- The part of a walking robot's leg that touches the ground.
- Datum: the toe joint's axis, 7 mm above the ground.
- It hangs between two cheeks 18 mm apart, whose bush flanges stand 0.1 mm into the gap, on a 3 mm pin that turns in those bushes. The pin must be fixed in the toe.
- It turns from 70° up to 154° back from flat. A web 9.4 mm wide joins the cheeks in front. With the toe fully up, the web reaches into it from above, 13 mm ahead of the joint and down to 2.3 mm above the axis, as measured on the toe.
- Three cords, within 3 mm of the middle, end on the toe. Two pass under the bare joint pin and one over it. Together they pull up to about 130 N.
- With the toe folded back, the cords must leave it in a straight line. They must be replaceable without drawing a pin.
- The robot stands with 4.7 N on each toe, about 16 mm ahead of the joint.
- Wet ground; four a year.

The weight falls 16 mm ahead of the joint, so I carry the toe on to 27 mm. The flat underside then has support both before and behind that point.

The cords need the middle, so the toe is a channel: two side walls 3.2 mm thick, 17.4 mm over all, with 11 mm between them. A steel pin 2 mm thick crosses 9.5 mm ahead of the joint, and the cords end on it. The channel is open above and below this pin, so a new cord can be tied on by hand. The open top also takes in the cheeks' web when the toe turns up, with 0.8 mm free on each side.

The 2.5 mm sole joins the walls only from 13 mm forward. If it ran back under the anchor, the cords would bend round its edge when the toe folds. Behind it, the walls' lower edges stand on the ground.

I print it solid in ABS on its sole and ream the pin holes in line to grip the pins. A second cross hole lies at 19.5 mm.

CAD program (CadQuery, mm):

```python
"""Second toe. A channel with a flat sole, lying toward -x, and open under its anchor and pivot."""

import cadquery as cq

TIP = 27
PIN_PRESS = 2.97
ANCHOR_PRESS = 1.97
LEAD_IN, EDGE, GAP = 0.3, 0.8, 0.3
FORK_IN = 9
CORE = FORK_IN - GAP            # half width of the toe; the cheeks' inner faces lie at FORK_IN
TOE_R = 7
SOLE_R = 1.5
TIP_WALL, TIP_SOLE, TIP_HOLES = 3.2, 2.5, ((-9.5, 0), (-19.5, 0))
TIP_HEEL = -13                  # the sole ends ahead of the anchor, so that the cords leave a folded toe in a straight line
TIP_BORES = [((0, 0), PIN_PRESS)] + [(spot, ANCHOR_PRESS) for spot in TIP_HOLES]


def seat(body, mouth, way, d, depth):
    """A fitted hole with a lead-in at its mouth; way points out of the piece."""
    plane = cq.Plane(origin=mouth, xDir=(1, 0, 0), normal=way)
    return (
        body.copyWorkplane(cq.Workplane(plane))
        .pushPoints([(0, 0)])
        .cskHole(d, d + 2 * LEAD_IN, 90, depth=depth)
    )


tip = (
    cq.Workplane("XZ")
    .moveTo(0, -TOE_R)
    .lineTo(SOLE_R - TIP, -TOE_R)
    .tangentArcPoint((-TIP, SOLE_R - TOE_R), relative=False)
    .lineTo(-TIP, 0)
    .tangentArcPoint((TOE_R - TIP, TOE_R), relative=False)
    .lineTo(0, TOE_R)
    .threePointArc((TOE_R, 0), (0, -TOE_R))
    .close()
    .extrude(CORE, both=True)
    .faces("|Y")
    .edges()
    .fillet(EDGE)
)

# the channel, open at both ends and below, behind the round heel of the sole
channel = (
    cq.Workplane("XZ")
    .moveTo(-TIP, TIP_SOLE - TOE_R)
    .lineTo(TIP_HEEL - TIP_SOLE / 2, TIP_SOLE - TOE_R)
    .threePointArc((TIP_HEEL, TIP_SOLE / 2 - TOE_R), (TIP_HEEL - TIP_SOLE / 2, -TOE_R))
    .lineTo(TOE_R, -TOE_R)
    .lineTo(TOE_R, TOE_R)
    .lineTo(-TIP, TOE_R)
    .close()
    .extrude(CORE - TIP_WALL, both=True)
)
tip = tip.cut(channel)

# each cheek is bored from its outer face into the channel
for (x, z), d in TIP_BORES:
    for way in (-1, 1):
        tip = seat(tip, (x, way * CORE, z), (0, way, 0), d, CORE)

result = tip
```
